- Needed: 20,000 a year of a lens holder for a microscope objective. It keeps a thick cemented doublet, which flattens the image, centred in a barrel.
- Positions are measured forward from the holder's rear face.
- Barrel bore: 13 mm, loaded from the rear. Holders are graded to 0.01 mm of play on diameter.
- Other lens holders press on it at 0 and at 6.0 mm. Their flat faces have openings of 8.3 mm behind and 8.2 mm ahead, where the face is 12.4 mm across.
- The doublet is 7.98 mm across and goes in from the front. Its front peak lies at 5.9 mm. Its rear is a flat rim at 0.83 mm around a hollow 2.8 mm wide; light leaves only through the hollow. 
- The lens is centred to the holder's outside before bonding; nothing can be machined later.
- Load: 100 N lengthwise.
- 5 to 40 C; no reflections inside.

Centring comes from the outside diameter, because the holder cannot be trued once the glass is in. I turn it from C360 brass to 12.99 mm, which gives the 0.01 mm of play in the bore, and blacken it to cut reflections.

- **Seat:** 8 mm, so the lens has 0.02 mm of play for adhesive and can be pushed true to the rim.
- **Ledge:** the doublet's flat rear rim allows a flat ledge, 0.83 mm above the rear face. The 5.2 mm opening leaves it 1.4 mm wide, yet stands 1.2 mm outside the hollow all round, so the light passes freely.
- **Wall:** 2.5 mm around the seat. The 100 N passes from face to face through this metal and not through the glass. The front contact is about 67 mm², so the pressure is 1.5 MPa.
- **Edges:** 0.2 mm chamfers outside ease loading into the bore, and a 0.15 mm lead-in guides the lens.

CAD program (CadQuery, mm):

```python
"""Field cell."""

import math
import cadquery as cq

TIP_Z = 49.2
EDGE = 0.2  # broken edges
CELL_PLAY = 0.01  # off the fine-turned rim of a cell, which is graded to its bore
CELL_BORE = 13
NEST_FLOOR = 1.7
SHIM_T = 0.1
MENISCUS_L = 2
DOUBLET_L = 4.8
TRIPLET_L = 6.5
FIELD_L = 6
GROUP_SEAT = 8
FIELD_APERTURE = 5.2
SEAT_LEAD_IN = 0.15
FIELD = [(4.39, 15.2, None), (-37, 18.6, None), (1.56, 19.4, 2.8)]  # radius, depth, across
SHIM_Z = TIP_Z - NEST_FLOOR - SHIM_T
MENISCUS_Z = SHIM_Z - MENISCUS_L
DOUBLET_Z = MENISCUS_Z - DOUBLET_L
TRIPLET_Z = DOUBLET_Z - TRIPLET_L
FIELD_Z = TRIPLET_Z - FIELD_L
CELL_D = CELL_BORE - CELL_PLAY


def sag(face, d):
    """How far a lens face lies behind its vertex at diameter d."""
    radius, _, across = face
    half = min(d, across or d) / 2
    return radius - math.copysign(math.sqrt(radius**2 - half**2), radius)


def ledge(group, aperture, cell_z):
    """Height in its cell of the ledge on which a lens group rests."""
    _, depth, _ = group[-1]
    return round(TIP_Z - depth - sag(group[-1], aperture) - cell_z, 2)


FIELD_LEDGE = ledge(FIELD, FIELD_APERTURE, FIELD_Z)

cell = (
    cq.Workplane("XY")
    .circle(CELL_D / 2)
    .extrude(FIELD_L)
    .edges("%CIRCLE")
    .chamfer(EDGE)
    .faces(">Z")
    .workplane()
    .cboreHole(FIELD_APERTURE, GROUP_SEAT, FIELD_L - FIELD_LEDGE)
    .faces(">Z")
    .edges(cq.selectors.RadiusNthSelector(0))
    .chamfer(SEAT_LEAD_IN)
)

result = cell
```
